This is the inner half of a toy robot's right shin and foot; the sole always stays level. Datum: depth inward from the seam, y backward from the knee, z from the floor.

- Outer half: 4.6 mm pillars for 2.3 mm screws at (y, z) = (-42, 12), (-11, 56), (32.3, 24.7) and (0, 90). They end 7, 8, 8 and 5 mm short of the seam. From 6.1 mm off the seam the last is 7.1 mm thick, as the pivot in the thigh's outer bore.
- Thigh: a tongue 20 mm wide and 18 high, reaching from y -18.5 to a round back at y 9, swinging 12 degrees either way, with 7.5 mm bores at (0, 90).
- Link: 6 mm wide, on a 3 x 14 mm pin at (13, 90).
- Gearbox: within y ±35, z 4 to 52.3 and depth 18.3, with 4.2 mm pegs at (±23, 10) that end at depth 20.
- Tyres: 20 mm across and 8.4 wide, on the pegs' axes.
- The other leg passes beyond depth 27.5.

A 35 N shove at the sole loads the link's pin with 250 N, half of it here. 200,000 a year.

Since the sole stays level, the ankle needs no joint, and shin and foot become one injection moulding in ABS with 1.5 mm walls.

All four screws enter from this side, which faces the other leg, so the outside stays clean. Their tubes cross the seam and take the outer half's pillars in sockets. The knee's tube, about 7 mm thick, is also the pivot in the thigh's inner bore (the outer bore turns on the outer half), and a shoulder at depth 10.2 leaves the tongue 0.2 mm of play.

Behind the knee, a lug holds the link's pin in a blind bore from depth 3.2. With 3.8 mm of pin in it, 125 N presses on 3 x 3.8 mm: 11 MPa.

Two sockets of 4.4 mm hold the gearbox by its pegs. The sole lies 2 mm over the floor, with windows at least 17.1 mm long for the tyres; their edges lean 3.5 degrees, because core and cavity shut on each other there. The ankle's ornamental disc is the furthest point, at 24.6 mm, which leaves 2.9 mm to the middle between the legs.

CAD program (CadQuery, mm):

```python
"""Right shin inner."""

import math
import cadquery as cq
from cadquery import Edge, Face, Solid, Vector, Wire


def oblong(p0, p1, q0, q1):
    return [(p0, q0), (p1, q0), (p1, q1), (p0, q1)]


def polar(r, angle):
    return r * math.cos(math.radians(angle)), r * math.sin(math.radians(angle))


class Screw:
    def __init__(self, at, side, meet, d=2.3, floor=1.5):
        self.at, self.side, self.meet, self.d, self.floor = at, side, meet, d, floor


WALL = 1.5
DRAFT, SLIGHT, SHUT_OFF = 1, 0.6, 3.5  # degrees: on walls, on ribs and pins, and on windows where core and cavity shut on each other
PLAY = 0.2  # between mouldings that move on each other
SLIP = 0.12
SEAM = 0.01  # where two halves meet
KNEE_Z = 90
LINK_Y = 13
KNEE_D = 20
KNEE_FACE = 17
KNEE_PIN_D = 7.2
TONGUE_HALF = 10
LINK_T = 6
LINK_PIN = (3, 14)
SHIN_ROWS = [(26, -13, 33, 20.3, 6, 5), (39, -15, 32, 20.7, 6, 5), (49, -16.5, 29.5, 20.7, 6, 5.5), (61, -18, 25, 19, 5.5, 6), (73, -21, 19, 17, 5, 5), (83, -23.5, 13, 16, 4, 4), (89, -22, 11, 15.7, 4, 4)]
CUFF_ROWS = [(42, -17.5, -4, 17.5, 6, 2), (45, -19.3, -4, 18.5, 6, 2), (57, -16, -4, 16.5, 6, 2)]
SOLE_Z = 2
FOOT_ROWS = [(-49.5, 6.5, 17, 7, 2, 3), (-48, 4, 23, 14, 2.5, 4.5), (-44.5, 2.6, 29, 19.8, 3, 6), (-39, SOLE_Z, 33.5, 22.5, 3, 7), (-30, SOLE_Z, 37, 23.4, 3, 7), (-14, SOLE_Z, 40, 23.6, 3, 5.5),
             (10, SOLE_Z, 37, 23.6, 3, 4), (28, SOLE_Z, 35, 23.4, 3, 4), (35, 2.5, 32.5, 20, 3, 4), (40, 4, 24, 14, 2.5, 3.5)]
INSTEP, INSTEP_ROOM = [(-29, 35.9), (-26.5, 40.5, 2), (-13, 44), (-13, 38.5)], [(-27, 34), (-25.3, 39, 1), (-16.3, 41.4), (-15.5, 45), (-9, 45), (-9, 34)]
BUMPER = [(-31, 45), (-32, 24, 5), (-17, 20.5, 6), (-7, 13), (27, 13), (34, 22), (45, 22), (45, 12), (34, 12), (28, 7), (-10, 7), (-18, 15, 5), (-37, 18.5, 7), (-35.5, 45)]
ANKLE, ANKLE_D, ANKLE_FACE = (10, 30), 29, 24.6
KNEE_LUG, LUG_HALF = [(5, 80), (18.5, 80, 3), (21, 99, 1), (16, 99), (11, 94.5), (5, 94.5)], 9
KNEE_SCREW = Screw((0, KNEE_Z), -1, -5)
SHIN_SCREWS = [Screw((-42, 12), -1, -7), Screw((-11, 56), -1, -8), Screw((32.3, 24.7), -1, -8), KNEE_SCREW]
TYRE_D = 20
WHEEL_W = 9
WHEELBASE = 46
DRIVE_Y = 0
AXLES = [(DRIVE_Y + s * WHEELBASE / 2, TYRE_D / 2) for s in (-1, 1)]
CASE_PEG_D = 4.2
CASE_PEG_END = 20


def inset(points, by):
    """The outline drawn in by so much; a third number is a corner's radius."""
    corners = [Vector(p[0], p[1]) for p in points]
    turn = math.copysign(1, sum(a.cross(b).z for a, b in zip(corners, corners[1:] + corners[:1])))
    out = []
    for k, here in enumerate(corners):
        a, b = (here - corners[k - 1]).normalized(), (corners[(k + 1) % len(corners)] - here).normalized()
        moved = here + Vector(-a.y - b.y, a.x + b.x) * (turn * by / (1 + a.dot(b)))
        r = points[k][2] if len(points[k]) > 2 else 0
        out.append((moved.x, moved.y, r and max(r - by * math.copysign(1, turn * a.cross(b).z), 0.3)))
    return out


def outline(points, place, arcs=True):
    """A closed wire through corners (p, q, radius); place lays a corner into space."""
    corners, ends = [Vector(p[0], p[1]) for p in points], []
    ways = [((corners[k - 1] - c).normalized(), (corners[(k + 1) % len(corners)] - c).normalized()) for k, c in enumerate(corners)]
    halves = [math.acos(max(-1, a.dot(b))) / 2 for a, b in ways]
    runs = [(p[2] if len(p) > 2 else 0) / math.tan(h) for p, h in zip(points, halves)]
    room = [min(1, 0.9 * (c - corners[k - 1]).Length / (runs[k] + runs[k - 1] + 1e-9)) for k, c in enumerate(corners)]
    for k, (c, (a, b), h) in enumerate(zip(corners, ways, halves)):
        run = runs[k] * min(room[k], room[(k + 1) % len(corners)])
        middle = c + (a + b).normalized() * (run * (1 - math.sin(h)) / math.cos(h)) if run and arcs else c
        ends.append([place(v.x, v.y) for v in (c + a * run, middle, c + b * run)])
    edges = []
    for here, ahead in zip(ends, ends[1:] + ends[:1]):
        if here[0] != here[2]:
            edges.append(Edge.makeThreePointArc(*here) if arcs else Edge.makeBezier(here))
        edges.append(Edge.makeLine(here[2], ahead[0]))
    return Wire.assembleEdges(edges)


def stack(points, levels):
    """A loft along x through an outline at levels (h, inset)."""
    wires = [outline(inset(points, by), lambda p, q: Vector(h, p, q)) for h, by in levels]
    return Solid.makeLoft(wires, True)


def slab(points, h0, h1, draft=DRAFT, by=0):
    """An outline extruded from h0 to h1, narrowing by its draft."""
    return stack(points, [(h0, by), (h1, by + abs(h1 - h0) * math.tan(math.radians(draft)))])


def turned(at, profile):
    """A profile of (radius, h, corner radius) revolved about the line along x through at."""
    wire = outline(profile, lambda r, h: Vector(h, at[0] + 0.6 * r, at[1] + 0.8 * r))
    return Solid.revolve(Face.makeFromWires(wire), 360, Vector(0, *at), Vector(1, *at))


def beyond(h, side, size=150):
    """All that lies on one side of the level h."""
    return cq.Workplane("YZ", origin=(h, 0, 0)).rect(4 * size, 4 * size).extrude(side * size).val()


def row_at(rows, t, smooth):
    """The sizes at t, on curves that pass through the rows and never overshoot them."""
    k = min(max(sum(r[0] <= t for r in rows) - 1, 0), len(rows) - 2)
    rate = lambda j, i: (rows[j + 1][i] - rows[j][i]) / (rows[j + 1][0] - rows[j][0])
    step, out = rows[k + 1][0] - rows[k][0], []
    s = (t - rows[k][0]) / step
    for i in range(1, len(rows[0])):
        own = rate(k, i)
        p, q = (2 * own * o / (own + o) if own * o > 0 else 0 for o in (rate(max(k - 1, 0), i), rate(min(k + 1, len(rows) - 2), i)))
        bow = step * s * (1 - s) * ((1 - s) * (p - own) - s * (q - own)) if smooth and 0 < s < 1 else 0
        out.append(rows[k][i] + own * step * s + bow)
    return out


def faceted(lo, hi, deep, c0, c1, place, past, wall, r=2, crown=(0.07, 0.07), lean=0):
    """Half a section with two chamfered corners, c0 and c1, and crowned flanks."""
    c0, c1, far = max(c0 - wall / 2, 1.3), max(c1 - wall / 2, 1.3), deep * (1 - lean)
    h0, h1, r = deep - 0.7 * c0, far - 0.7 * c1, max(r - wall, 0.8)
    a, b = crown[0] * h0, crown[1] * h1
    corners = [(lo - crown[0] * past, -past), (lo + a, h0, r), (lo + a + c0, deep, r), (hi - b - c1, far, r), (hi - b, h1, r), (hi + crown[1] * past, -past)]
    return outline(corners, place, arcs=False)


def body(rows, along, side, wall, smooth=True, count=14, **shape):
    """Half a sculpted body, on one side of its parting, lofted through rows (t, lo, hi, depth, shape...).
    wall draws its skin in (or out, if negative). It reaches a little past the parting, and its ends are drafted."""
    t0, t1 = rows[0][0], rows[-1][0]
    if smooth:
        fine = [(t := t0 + (t1 - t0) * k / 200, *row_at(rows, t, True)[:3]) for k in range(201)]
        run = [0]
        for a, b in zip(fine, fine[1:]):
            run.append(run[-1] + math.hypot(b[0] - a[0], max(abs(v - u) for u, v in zip(a[1:], b[1:]))))
        stations = [row_at([(s, f[0]) for s, f in zip(run, fine)], run[-1] * k / (count - 1), False)[0] for k in range(count)]
    else:
        stations = [r[0] for r in rows]
    wires = []
    for t in stations:
        share = (t - t0) / (t1 - t0)
        t += wall * (1 - 2 * share)
        near = [(row_at(rows, min(max(t + wall * s, t0), t1), smooth), wall * c) for c, s in (polar(1, a) for a in range(-90, 91, 5))]
        inner, outer = (min, max) if wall > 0 else (max, min)
        sizes = outer(r[0] + w for r, w in near), inner(r[1] - w for r, w in near), inner(r[2] - w for r, w in near)

        def place(p, h, t=t, tilt=0.025 * (1 - 2 * share)):
            way = t + tilt * h
            return Vector(side * h, way, p) if along == "y" else Vector(side * h, p, way)

        wires.append(faceted(*sizes, *row_at(rows, min(max(t, t0), t1), smooth)[3:], place, 1 + abs(wall) / 3, wall, **shape))
    return Solid.makeLoft(wires, not smooth)


def boss(at, side, d, top, wall, edge=1.0, foot=-1.2):
    """A round, hollow swelling of a shell, d across under its face at top."""
    r, h = d / 2 - wall, top - wall
    return turned(at, [(0, side * foot), (r + 0.02 * (h - foot), side * foot), (r, side * h, max(edge - wall, 0)), (0, side * h)])


def half_shell(skin, room, side, inside):
    """The skin on one side of the parting, hollowed by the room; what stands inside may reach across the parting."""
    void = room.fuse(beyond(SEAM, -side))
    return skin.fuse(beyond(-0.4 * side, -side, 140)).cut(void.cut(*inside))


def sleeve(at, tip, side, d):
    """A round boss that stands on a shell's wall and ends at tip."""
    return turned(at, [(0, tip), (d / 2 - 0.3, tip), (d / 2, tip + 0.3 * side), (d / 2 + 0.5, tip + 50 * side), (0, tip + 50 * side)])


def bore(at, mouth, end, d, lead=0.3):
    """A hole, d across, with a lead-in at its mouth."""
    way, r = math.copysign(1, end - mouth), d / 2
    return turned(at, [(0, mouth - 0.2 * way), (r + lead + 0.2, mouth - 0.2 * way), (r, mouth + lead * way), (r, end), (0, end)])


def ring(at, face, deep, d0, d1):
    """A shallow round groove or dish in a face."""
    return turned(at, [(max(d0 / 2 - 0.6, 0), face + deep), (d1 / 2 + 0.6, face + deep), (d1 / 2, face - deep), (d0 / 2, face - deep)])


def level(screw, by):
    return screw.side * (screw.meet + by)


def screw_tube(screw):
    """The sunk boss in which a screw's head lies."""
    r, h0, h1 = screw.d + 1.15, level(screw, -1), level(screw, 50)
    return turned(screw.at, [(0, h0), (r, h0), (r + abs(h1 - h0) * math.tan(math.radians(SLIGHT)), h1), (0, h1)])


def screw_well(screw):
    """The holes in it: a socket for the pillar, the shank's way and the head's well."""
    socket, shank, head = screw.d + 0.1, screw.d / 2 + 0.15, screw.d + 0.15
    steps = [(0, -1.2), (socket, -1.2), (socket, 0), (shank, 0), (shank, screw.floor), (head, screw.floor), (head + 0.5, 50), (0, 50)]
    return turned(screw.at, [(r, level(screw, h)) for r, h in steps])


def shin_body(side, wall):
    foot = lambda w: body(FOOT_ROWS, "y", side, w, count=20, r=5, crown=(0.02, 0.14), lean=0.08)
    r = ANKLE_D / 2 - wall
    parts = [foot(wall),
             turned(ANKLE, [(0, side * 15), (r + 0.5, side * 15), (r, side * (ANKLE_FACE - 2.2 - wall / 2)), (r - 3, side * (ANKLE_FACE - wall)), (0, side * (ANKLE_FACE - wall))]),
             boss((0, KNEE_Z), side, KNEE_D, KNEE_FACE + 0.1 * wall, wall, foot=-0.7),
             slab(KNEE_LUG, -0.9 * side, side * (LUG_HALF - wall), by=wall), body(CUFF_ROWS, "z", side, wall, smooth=False)]
    if wall:
        parts.append(slab(INSTEP_ROOM, -0.6 * side, 7.5 * side, 3))
    else:
        parts += [stack(INSTEP, [(-0.6 * side, 0), (8 * side, 0.7), (9.5 * side, 1.8)]), foot(-0.5).intersect(slab(BUMPER, -0.5 * side, 30 * side, 0.6)).clean()]
    return body(SHIN_ROWS, "z", side, wall, count=10, r=3).fuse(*parts)


def shin_notches(side):
    """Openings for the thigh's tongue, the link and the two wheels."""
    mouth = [(-19.4, KNEE_Z - 11), (5.5, KNEE_Z - 11), (9.1, KNEE_Z - 4.5), (9.1, KNEE_Z - 0.5), (10.8, KNEE_Z - 0.5), (10.8, KNEE_Z + 3), (14, KNEE_Z + 13), (-19.4, KNEE_Z + 13)]
    return [slab(mouth, side * (TONGUE_HALF + PLAY), -3 * side, -SHUT_OFF, 0.23),
            slab([(8, KNEE_Z + 2.1), (18.45, KNEE_Z + 2.1), (19.7, KNEE_Z + 12), (8, KNEE_Z + 12)], -3 * side, side * (LUG_HALF - WALL - 0.1), SHUT_OFF),
            *(slab(oblong(y - 8.55, y + 8.55, 0, 4.25), side * (WHEEL_W / 2 + 1), -3 * side, -SHUT_OFF) for y, z in AXLES)]


def shin_half(side):
    link_at, link_face = (LINK_Y, KNEE_Z), LINK_T / 2 + PLAY
    inside = [*(screw_tube(s) for s in SHIN_SCREWS), sleeve((0, KNEE_Z), side * (TONGUE_HALF + PLAY), side, KNEE_PIN_D + 1.6), sleeve(link_at, side * link_face, side, LINK_PIN[0] + 3.4),
              *(sleeve(at, side * (CASE_PEG_END - 2), side, CASE_PEG_D + 2.4) for at in AXLES)]
    holes = [*(screw_well(s) for s in SHIN_SCREWS),
             *(bore(at, side * (CASE_PEG_END - 2), side * CASE_PEG_END, CASE_PEG_D + PLAY) for at in AXLES),
             *(ring(ANKLE, side * ANKLE_FACE, side * 0.4, *d) for d in ((18, 20), (8, 10))),
             ring((0, KNEE_Z), side * KNEE_FACE, side * 0.4, 9, 11),
             bore(link_at, side * link_face, side * (LINK_PIN[1] / 2 + PLAY), LINK_PIN[0] + SLIP)]
    shell = half_shell(shin_body(side, 0), shin_body(side, WALL).fuse(*shin_notches(side)), side, inside)
    return shell.cut(*holes).clean()


piece = shin_half(-1)

result = cq.Workplane(obj=piece).mirror("YZ")
```
